Heated lower pan of a two-plate baker; 100,000 a year. Datum: pan axis and the plane where the rims meet, depths downward. Angles run anticlockwise from the rear, seen from below.

- Food: 300 mm bread, 190 °C; 50 N on the rim.
- Upper plate when shut: face 25 deep, radius 174, 5 mm above this one's; rim bears at radius 192 to 199.
- Housing: slotted seats for M4 at (±129, ±97), with washers at depth 44.5. Its wall, radius 197, rises to depth 4; its ledge is at 8.5.
- Heater: 6.6 mm tube in loops of radius 140 and 60, legs at y ±18 in front, ends at the rear.
- Thermostat: 16 mm cap, radius 114, 255°; M3 screws 24 apart radially, bracket 3.8 above the cap's face.
- Fuse, 6.5 mm: radius 93, 255°; clip's M3 screw at radius 79, 6 off the back.
- Earth: M4, radius 114, 0°.
- Shield: M4 at radius 100, 80°, 180° and 280°, 16 off the back.

A wide, even face with this many fixings on its back suits pressure die casting. The plate is aluminium A380 with a 2.5 mm wall and a non-stick coat.

The floor lies 30 mm deep, which leaves the 5 mm gap. It is flat over 340 mm, and the wall leans out by 15°, which also frees it from the die. The rim turns down into a 7.5 mm skirt that overlaps the housing's wall and sheds drips outside it.

The heater lies in a cast channel with upright lips, later staked over the tube. The thermostat's cap sits on a raised pad. Its two bosses stand 3.5 mm above the pad, so the screws spring the bracket down 0.3 mm and press the cap on.

All bosses are twice their thread's diameter and drafted 2°. Four 12 mm posts reach the housing's washers. The metal enters through a central rib, 84 × 3 mm at its top, trimmed level with the shield's posts.

The model, in FreeCAD:

```python
"""Lower plate, drawn upside down: the floor's back lies on z = 0, 32.5 below the plane where the rims meet; z points down, x to the rear."""

from math import cos, radians, sin, sqrt, tan
import FreeCAD as App
import Part
from FreeCAD import Vector

FOOT_X = 129
FOOT_Y = 97
PLATE_T = 2.5
LOWER_R = 200
SKIRT_H = 7.5
CAST_DRAFT = 2
LOWER_DEPTH, FACE_R, LAND_R = 30, 178, 186
GATE_L, GATE_T = 84, 3  # centre rib through which the plate is cast; it is trimmed level with the plate's highest point
HEATER_R, LOOP_R, LEG_Y, HEATER_BEND = 140, 60, 18, 20  # one tube makes an outer and an inner loop
HEATER_D = 6.6
HEATER_Z = 4.3
HEATER_GAP = 10
CHANNEL_T, CHANNEL_GAP, STAKE = 1.8, 60, 30  # the channel's lips are staked 30 degrees over the tube
POST_H = 12
LOWER_POSTS = [Vector(i * FOOT_X, j * FOOT_Y, 0) for i in (-1, 1) for j in (-1, 1)]
SHIELD_Z = 16


def polar(r, angle):
    return Vector(r * cos(radians(angle)), r * sin(radians(angle)), 0)


SHIELD_POSTS = [polar(100, a) for a in (80, 180, 280)]
STAT_R, FUSE_R, SENSE = 114, 93, -105  # thermostat and fuse lie side by side
STAT_D = 16
STAT_PITCH = 24
BOSS_H, SEAT_H = 6, 2.5  # its whole cap lies on a seat with heat paste; the screws spring its bracket 0.3 down onto two bosses
STAT_SCREWS = [polar(STAT_R + i * STAT_PITCH / 2, SENSE) for i in (-1, 1)]
CLIP_REACH = 14
CLIP_AT = polar(FUSE_R - CLIP_REACH, SENSE)
EARTH_AT = Vector(114, 0, 0)
EARTH_H = 12
TAPS = {4: (3.3, 10.5, 9.2), 3: (2.5, 6.4, 5.5)}  # M4 and M3: drill, its depth, the tap's depth


def line(a, b):
    return Part.LineSegment(a, b).toShape()


def arc(a, middle, b):
    return Part.Arc(a, middle, b).toShape()


def bend(a, b, centre):
    """The shorter arc from a to b round centre."""
    r = (a - centre).Length
    return arc(a, centre + ((a - centre) + (b - centre)).normalize() * r, b)


def outline(*corners):
    """A face in the XZ plane through corners (u, v) or (u, v, fillet radius); the last corner is sharp."""
    points = [Vector(c[0], 0, c[1]) for c in corners]
    edges = []
    last = points[-1]
    for i, c in enumerate(corners):
        start = end = points[i]
        if len(c) == 3:
            back = (points[i - 1] - points[i]).normalize()
            ahead = (points[(i + 1) % len(points)] - points[i]).normalize()
            half = back.getAngle(ahead) / 2
            start = points[i] + back * (c[2] / tan(half))
            end = points[i] + ahead * (c[2] / tan(half))
            centre = points[i] + (back + ahead).normalize() * (c[2] / sin(half))
        edges.append(line(last, start))
        if len(c) == 3:
            edges.append(bend(start, end, centre))
        last = end
    return Part.Face(Part.Wire(edges))


def boss(places, d, high):
    """Drafted pegs, d across at height high, widening toward the plate."""
    return [Part.makeCone(d / 2 + high * tan(radians(CAST_DRAFT)), d / 2, high, p) for p in places]


def bore(places, d, z0, z1):
    return [Part.makeCylinder(d / 2, z1 - z0, p + Vector(0, 0, z0)) for p in places]


def rectangle(length, thick, z):
    x, y = length / 2, thick / 2
    return Part.makePolygon([Vector(-x, -y, z), Vector(x, -y, z), Vector(x, y, z), Vector(-x, y, z), Vector(-x, -y, z)])


def blade(length, thick, tip, root, draft):
    """A drafted rib, length x thick at height tip."""
    grow = 2 * abs(root - tip) * tan(radians(draft))
    return Part.makeLoft([rectangle(length, thick, tip), rectangle(length + grow, thick + grow, root)], True, True)


def heater_path():
    """From the rear round the outer loop, inward at the front, round the inner loop, and back on the other side"""
    bend_y = LEG_Y + HEATER_BEND
    outer_r, inner_r = HEATER_R - HEATER_BEND, LOOP_R + HEATER_BEND  # radii on which the bends' centres lie
    outer_x, inner_x = -sqrt(outer_r ** 2 - bend_y ** 2), -sqrt(inner_r ** 2 - bend_y ** 2)
    ox, oy = outer_x * HEATER_R / outer_r, bend_y * HEATER_R / outer_r
    ix, iy = inner_x * LOOP_R / inner_r, bend_y * LOOP_R / inner_r
    path = Part.Wire([
        arc(polar(HEATER_R, HEATER_GAP), Vector(0, HEATER_R, 0), Vector(ox, oy, 0)),
        bend(Vector(ox, oy, 0), Vector(outer_x, LEG_Y, 0), Vector(outer_x, bend_y, 0)),
        line(Vector(outer_x, LEG_Y, 0), Vector(inner_x, LEG_Y, 0)),
        bend(Vector(inner_x, LEG_Y, 0), Vector(ix, iy, 0), Vector(inner_x, bend_y, 0)),
        arc(Vector(ix, iy, 0), Vector(LOOP_R, 0, 0), Vector(ix, -iy, 0)),
        bend(Vector(ix, -iy, 0), Vector(inner_x, -LEG_Y, 0), Vector(inner_x, -bend_y, 0)),
        line(Vector(inner_x, -LEG_Y, 0), Vector(outer_x, -LEG_Y, 0)),
        bend(Vector(outer_x, -LEG_Y, 0), Vector(ox, -oy, 0), Vector(outer_x, -bend_y, 0)),
        arc(Vector(ox, -oy, 0), Vector(0, -HEATER_R, 0), polar(HEATER_R, -HEATER_GAP)),
    ])
    return path.translated(Vector(0, 0, HEATER_Z))


def channel():
    """The heater's channel, its lips staked over the tube"""
    inner, outer = HEATER_D / 2, HEATER_D / 2 + CHANNEL_T
    foot = Part.makePolygon([
        Vector(-outer, 0, 0),
        Vector(-outer - 0.3, 1 - HEATER_Z, 0),
        Vector(-outer - 1.3, -HEATER_Z, 0),
        Vector(outer + 1.3, -HEATER_Z, 0),  # with a flared foot
        Vector(outer + 0.3, 1 - HEATER_Z, 0),
        Vector(outer, 0, 0),
    ])
    section = Part.Wire(foot.Edges + [
        arc(Vector(outer, 0, 0), polar(outer, STAKE / 2), polar(outer, STAKE)),
        line(polar(outer, STAKE), polar(inner, STAKE)),
        arc(polar(inner, STAKE), Vector(0, -inner, 0), polar(inner, 180 - STAKE)),
        line(polar(inner, 180 - STAKE), polar(outer, 180 - STAKE)),
        arc(polar(outer, 180 - STAKE), polar(outer, 180 - STAKE / 2), Vector(-outer, 0, 0)),
    ])
    # upright, across the start of the tube
    section.Placement = App.Placement(
        polar(HEATER_R, HEATER_GAP) + Vector(0, 0, HEATER_Z), App.Rotation(HEATER_GAP, 0, 90)
    )
    ring = heater_path().makePipeShell([section], True, False)
    return ring.cut(blade(60, CHANNEL_GAP, 0, 15, 4).translated(Vector(HEATER_R, 0, 0)))


# the plate's bosses as (places, height, thread)
BOSSES = [
    (SHIELD_POSTS, SHIELD_Z, 4),
    ([EARTH_AT], EARTH_H, 4),
    (STAT_SCREWS + [CLIP_AT], BOSS_H, 3),
    (LOWER_POSTS, POST_H, 4),
]


def make_lower_plate():
    """A dish with what its back carries: channel, gate rib, thermostat seat and bosses"""
    t, land = PLATE_T, -PLATE_T - LOWER_DEPTH
    profile = outline((0, -t), (FACE_R, -t, 10), (LAND_R, land, 3), (LOWER_R - 0.3, land, 1.5), (LOWER_R, land + SKIRT_H),
                      (LOWER_R - 1.7, land + SKIRT_H), (LOWER_R - 2.1, land + t, 0.8), (LAND_R + 2, land + t, 0.8),
                      (FACE_R + 2, 0, 10 + t), (0, 0))
    part = profile.revolve(Vector(0, 0, 0), Vector(0, 0, 1), 360)
    part = part.fuse(channel()).fuse(blade(GATE_T, GATE_L, SHIELD_Z, 0, CAST_DRAFT))
    part = part.fuse(boss([polar(STAT_R, SENSE)], STAT_D + 5, SEAT_H))
    for places, high, thread in BOSSES:
        part = part.fuse(boss(places, 2 * thread, high))
    part = part.removeSplitter()

    # round the roots of everything but the channel, which has the longest outline along with the plate's own edge
    flats = [f for f in part.Faces if isinstance(f.Surface, Part.Plane) and abs(f.CenterOfMass.z) < 0.1]
    back = max(flats, key=lambda f: f.Area)
    roots = sorted(back.Wires, key=lambda w: w.Length)[:-2]
    part = part.makeFillet(0.8, [edge for root in roots for edge in root.Edges])

    for places, high, thread in BOSSES:
        drill, depth, tap = TAPS[thread]
        part = part.cut(bore(places, thread, high - tap, high))
        part = part.cut(bore(places, drill, high - depth, high))
    return part


result = make_lower_plate()
Part.show(result)
```
